- Closes the rear end of a pneumatic cylinder bore, airtight and removable.
- Datum: the housing's rear face, distances inward.
- Bore 16 mm, opening to a 17 mm mouth 3.8 deep; a cone at 30° to the axis joins them.
- A 17 × 1 internal retaining ring holds the cover; the ring's inner face lies at 2.6.
- The bore wall is smooth only up to 8.4, where relief for an air drilling begins. The drilling itself starts at 10.3.
- The piston comes no nearer than 18.
- Air 0.7 MPa, proof 1.2 MPa, which pushes the cover out with 241 N; −20 to 70 °C.
- 6,000 a year.

A plain round plug suits turning from 6061-T6 bar, with the seat and O-ring groove cut in one chucking so that they run true. It is then anodised.

The body is 15.9 mm in diameter and 6.5 long, so it ends 9.1 mm in, short of the air drilling. The groove is 13.6 mm across and 2 wide. In the 16 mm bore it squeezes a 1.5 mm cord to 1.2, or 20%. Its centre lies 2.5 mm from the inner end, which keeps the whole groove on smooth wall.

A 16.7 mm flange ends in a cone that faces the housing's own cone and stops the cover from sliding in. It has 0.15 mm of end play against the ring, so the ring always snaps home. The flange clears the mouth, leaving the bore alone to centre the cover. A 0.5 mm chamfer leads it in.

CAD program (CadQuery, mm):

```python
"""Rear cover. z = 0 is its inner end."""

import math
import cadquery as cq

EDGE = 0.3  # the flange's broken outer edge
MOUTH_D = 17  # takes a DIN 472 ring
REAR_MOUTH_L = 3.8
BORE_LEAD_ANGLE = 30  # one cone from mouth to bore leads the seals in and seats the cover
REAR_RING_LAND = 1.5
RING_GROOVE_W = 1.1
COVER_D, COVER_FLANGE_D, COVER_END_PLAY = 15.9, 16.7, 0.15  # the bore alone centres a cover; its flange is clear of the mouth
COVER_LEAD = 0.5
REAR_COVER_L = 6.5
O_GROOVE_D = 13.6
O_GROOVE_W = 2
REAR_O_RING = 2.5
COVER_CONE_L = (COVER_FLANGE_D - COVER_D) / 2 / math.tan(math.radians(BORE_LEAD_ANGLE))
COVER_SINK = (MOUTH_D - COVER_FLANGE_D) / 2 / math.tan(math.radians(BORE_LEAD_ANGLE))
REAR_INSET = REAR_RING_LAND + RING_GROOVE_W
REAR_FLANGE_L = REAR_MOUTH_L + COVER_SINK - REAR_INSET - COVER_END_PLAY


def cover_flange(top, length):
    """From top downward, ending in the cone that faces the bore's lead-in."""
    return (
        cq.Workplane("XZ")
        .polyline([
            (0, top - length - COVER_CONE_L),
            (COVER_D / 2, top - length - COVER_CONE_L),
            (COVER_FLANGE_D / 2, top - length),
            (COVER_FLANGE_D / 2, top - EDGE),
            (COVER_FLANGE_D / 2 - EDGE, top),
            (0, top),
        ])
        .close()
        .revolve(360, (0, 0), (0, 1))
    )


def ring_cut(inner_d, outer_d, z, width):
    """A groove round the z axis, from z upward."""
    return cq.Workplane("XY", origin=(0, 0, z)).circle(outer_d / 2).circle(inner_d / 2).extrude(width)


cover = (
    cq.Workplane("XY")
    .circle(COVER_D / 2)
    .extrude(REAR_COVER_L)
    .faces("<Z")
    .edges()
    .chamfer(COVER_LEAD)
    # stops short of the flange's top, which has its own broken edge
    .intersect(cq.Workplane("XY").circle(COVER_D / 2).extrude(REAR_COVER_L - REAR_FLANGE_L))
    .union(cover_flange(REAR_COVER_L, REAR_FLANGE_L))
    .cut(ring_cut(O_GROOVE_D, COVER_FLANGE_D, REAR_O_RING - O_GROOVE_W / 2, O_GROOVE_W))
)

result = cover
```
